Please design the rear closure of a submerged transmitter. It also holds the electronics and lets two cables through.

Datum: the housing's rear end face, on its axis. The housing is an acetal tube, 80 mm outside and 62.5 mm inside, with four M3 threads in that face on a 72 mm circle, at 45° to the vertical.

Two submersible glands, M12 × 1.5 with 8 mm of thread and a 17 mm hexagon, each seal on an O-ring 12.5 × 1.5. A sheet carrier for the circuit board lies on your inner face. It has cable holes 13 mm above and below the axis and M3 screw holes on the level centre line, 2 and 14 mm to one side. The board begins 18 mm inside the tube.

The unit hangs 0.2 m under fresh water for years and is opened every second year. 800 a year.

Acetal matches the housing, so cap and tube swell and shrink together, and it doesn't corrode. The shape is round apart from its holes, so it is turned from rod; the glands' seats are milled, and the holes are made in a jig.

A spigot of 62.4 mm enters the tube by 12 mm and stops 6 mm short of the board. It carries an O-ring in a groove of 58.4 mm, squeezed by 18 %. A radial seal doesn't depend on how hard four small screws pull, and it survives repeated opening.

The flange is 80 mm across and 6 mm thick, with four 3.4 mm holes. Behind it stands a boss 10 mm high. At 64 mm across, it clears the screws' heads by about 1 mm.

The glands sit 26 mm apart, in line with the carrier's holes, so their hexagons turn freely. Each has a seat 16 mm wide and 1.15 mm deep for its O-ring. Two blind M3 threads, 8 mm deep, hold the carrier without piercing the cap.

The model, in CadQuery:

```python
"""Rear cap. The housing's rear end face is at z = -89; z points into the tube, and y up."""

import math
import cadquery as cq

PITCH = {2.5: 0.45, 3: 0.5, 4: 0.7, 5: 0.8, 6: 1, 8: 1.25, 10: 1.5, 12: 1.75}
CLEAR = {2.5: 2.9, 3: 3.4, 4: 4.5, 5: 5.5, 6: 6.6, 8: 9}
POINT = 0.3  # height of a drill's point over its diameter
TX_D = 80
TX_BACK = -89
TX_BORE = 62.5
CAP_FLANGE = 6
CAP_BOSS_D = 64
CAP_BOSS = 10
CAP_SPIGOT = 12
CAP_PCD = 72
GLAND_Y = 13
CAP_IN, CAP_OUT = TX_BACK + CAP_SPIGOT, TX_BACK - CAP_FLANGE - CAP_BOSS
GLAND_SEAT = (16, 1.15)  # counterbore for the O-ring 12.5 x 1.5 under each gland
CARRIER_SCREWS = (2, 14)
CARRIER_TAP = 8


def sin(a):
    return math.sin(math.radians(a))


def cos(a):
    return math.cos(math.radians(a))


def blind(d, mouth, deep):
    """A tapped blind hole's outline from its mouth to the axis; deep is negative toward -z."""
    core, way = d - PITCH[d], math.copysign(1, deep)
    floor = mouth + deep + way * 3 * PITCH[d]
    return [(d / 2, mouth), (d / 2, mouth + deep), (core / 2, mouth + deep), (core / 2, floor), (0, floor + way * POINT * core)]


CAP_GROOVE = (58.4, TX_BACK + 7, 3.15)  # O-ring 58 x 2.5


def notch(r_above, groove, r_below):
    d, z, w = groove
    return [(r_above, z), (d / 2, z), (d / 2, z - w), (r_below, z - w)]


CAP_LAND = TX_BORE / 2 - 0.05
CAP = [(0, CAP_IN), (CAP_LAND - 1, CAP_IN), (CAP_LAND, CAP_IN - 1), *notch(CAP_LAND, CAP_GROOVE, CAP_LAND), (CAP_LAND, TX_BACK), (TX_D / 2, TX_BACK),
       (TX_D / 2, TX_BACK - CAP_FLANGE + 1), (TX_D / 2 - 1, TX_BACK - CAP_FLANGE), (CAP_BOSS_D / 2, TX_BACK - CAP_FLANGE), (CAP_BOSS_D / 2, CAP_OUT + 1), (CAP_BOSS_D / 2 - 1, CAP_OUT), (0, CAP_OUT)]
GLAND_CORE = 10.5
GLAND_TAP = 10


def turned(points):
    return cq.Workplane("XZ").polyline(points).close().revolve(360, (0, 0), (0, 1))


def tapped(d, deep):
    """What a blind tapped hole takes away, down from z = 0."""
    return turned([(0, 0), *blind(d, 0, -deep)])


CAP_POINTS = [(CAP_PCD / 2 * cos(a), CAP_PCD / 2 * sin(a)) for a in (45, 135, 225, 315)]

part = turned(CAP)
part = part.cut(
    cq.Workplane("XY", origin=(0, 0, TX_BACK)).pushPoints(CAP_POINTS).circle(CLEAR[3] / 2).extrude(-CAP_FLANGE)
)

# glands M12 x 1.5
for d, deep in (GLAND_SEAT, (12, GLAND_TAP), (GLAND_CORE, CAP_IN - CAP_OUT)):
    part = part.cut(
        cq.Workplane("XY", origin=(0, 0, CAP_OUT)).pushPoints([(0, GLAND_Y), (0, -GLAND_Y)]).circle(d / 2).extrude(deep)
    )

for x in CARRIER_SCREWS:
    part = part.cut(tapped(3, CARRIER_TAP).translate((x, 0, CAP_IN)))

result = part
```
